Snips are reopened by a spring between their handles. Datum: jaw bolt's axis, x right, y to the tips; z = 0 at the fixed handle's front face.

- Fixed handle: 3.42 mm thick, 2.7 mm hole at (9.1, −69.3).
- Lever: back face at z = −3.62, with a 3 mm stud at (−11.6, −69.7) whose head leaves 1.8 mm.
- Lever swings 30° about (0, −28.5), taking the two ends from 20.7 to 41.2 mm apart. Both must turn and stay on.
- Opening moment about that pivot: at least 300 N mm open, at most 900 N mm shut.
- Room: 10 mm each side of x = 0, from y = −80 to −110. In front, it must stay below a thumb ridge at z = 6.4.
- 50,000 full strokes; stored shut without setting.
- 40,000 a year.

The ends move 20 mm apart while the lever turns, which suits a torsion coil with two legs, hanging free between the handles. It is wound from 1.6 mm music wire on a 5.2 mm mean radius, 12 mm outside.

Shut, it pushes with about 18 N. At 41 mm from the pivot that is some 730 N mm, and the wire sees 18 × 29 / 0.40 = 1,300 MPa at the far side of the coil. Its curvature makes that 1.13 times as much on the inside, 1,470 MPa; such wire sets at about 78% of its 2,000 MPa strength, or 1,560 MPa. Two turns fewer would raise the stress by roughly a third, so it has seven and a little more. It is wound 102° further open than it sits shut; 57° are used by the stroke, and 45° remain as preload.

The right leg passes in front of its handle, then hooks back through the hole and under. The left ends in an eye round the stud. The coil starts 3.4 mm behind that eye, which keeps the front leg below z = 5.6, and the left leg is cranked 12° to reach it.

The part in CadQuery (millimetres):

```python
"""Spring. The left leg ends in an eye behind the lever; the right one passes in front of its handle and hooks back through it.

Drawn shut. The origin is on the coil's axis, level with the middle of the eye's wire: (0, -93.5, -4.52) from the brief's datum.
"""

from math import asin, cos, degrees, hypot, pi, radians, sin, sqrt, tan
import cadquery as cq

WIRE, COIL_R, COIL_Y = 1.6, 5.2, -93.5
HOOK_X, HOOK_Y = 9.1, -69.3
COIL_PITCH, COIL_TURNS = 1.7, 7
COIL_BACK, CRANK = 2 * COIL_PITCH, 12  # the coil begins so far behind the eye, and the left leg is cranked to it by so many degrees
HOOK_R = 2.5
HOOK_TAIL = 1.5
EYE_ANGLE = 285
REACH = hypot(HOOK_X, HOOK_Y - COIL_Y)
SPLAY = degrees(asin(HOOK_X / REACH) - asin(COIL_R / REACH))
COIL_ANGLE = 360 * COIL_TURNS + 180 - 2 * SPLAY
COIL_HIGH = COIL_PITCH * COIL_ANGLE / 360
HOOK_Z = -0.2  # the hook's tail, from the eye's level
LEG = sqrt(REACH**2 - COIL_R**2)  # from the coil to the eye or the hook

across, along = cos(radians(SPLAY)), sin(radians(SPLAY))

# the eye, from its tip to the left leg
eye_centre = cq.Vector(-HOOK_X - HOOK_R * across, HOOK_Y - COIL_Y - HOOK_R * along, 0)
eye = cq.Edge.makeThreePointArc(
    *(
        eye_centre + cq.Vector(HOOK_R * cos(radians(a)), HOOK_R * sin(radians(a)), 0)
        for a in (SPLAY + EYE_ANGLE, SPLAY + EYE_ANGLE / 2, SPLAY)
    )
)

# each leg is drawn in its own upright plane: x runs from the coil along the leg, y is up
slant = COIL_BACK / tan(radians(CRANK))
trim = HOOK_R * tan(radians(CRANK / 2))
trim_x, trim_y = trim * cos(radians(CRANK)), trim * sin(radians(CRANK))
left = (
    cq.Workplane(
        cq.Plane(
            origin=(-COIL_R * across, -COIL_R * along, -COIL_BACK),
            xDir=(-along, across, 0),
            normal=(across, along, 0),
        )
    )
    .moveTo(LEG, COIL_BACK)
    .lineTo((LEG + slant) / 2 + trim, COIL_BACK)
    .tangentArcPoint((-trim - trim_x, -trim_y))
    .lineTo((LEG - slant) / 2 + trim_x, trim_y)
    .tangentArcPoint((-trim - trim_x, -trim_y))
    .lineTo(LEG / 10, 0)
    .spline([(0, 0)], tangents=[(-1, 0), (-2 * pi * COIL_R, COIL_PITCH)], includeCurrent=True)
    .wire()
)

under = HOOK_Z + COIL_BACK - COIL_HIGH
right = (
    cq.Workplane(
        cq.Plane(
            origin=(COIL_R * across, -COIL_R * along, COIL_HIGH - COIL_BACK),
            xDir=(along, across, 0),
            normal=(across, -along, 0),
        )
    )
    .spline([(0, 0), (LEG / 10, 0)], tangents=[(2 * pi * COIL_R, COIL_PITCH), (1, 0)])
    .lineTo(LEG - HOOK_R, 0)
    .tangentArcPoint((HOOK_R, -HOOK_R))
    .lineTo(LEG, under + HOOK_R)
    .tangentArcPoint((-HOOK_R, -HOOK_R))
    .lineTo(LEG - HOOK_R - HOOK_TAIL, under)
    .wire()
)

# the coil, turn by turn
turn = cq.Wire.makeHelix(COIL_PITCH, COIL_HIGH / COIL_TURNS, COIL_R)
coil = [
    turn.moved(
        cq.Location(
            cq.Vector(0, 0, n * COIL_HIGH / COIL_TURNS - COIL_BACK),
            cq.Vector(0, 0, 1),
            180 + SPLAY + n * COIL_ANGLE / COIL_TURNS,
        )
    ).Edges()[0]
    for n in range(COIL_TURNS)
]

wire = cq.Wire.assembleEdges([eye, *left.val().Edges(), *coil, *right.val().Edges()])
spring = (
    cq.Workplane(cq.Plane(origin=eye.startPoint(), normal=eye.tangentAt(0)))
    .circle(WIRE / 2)
    .sweep(cq.Workplane(obj=wire), transition="transformed")
)

result = spring
```
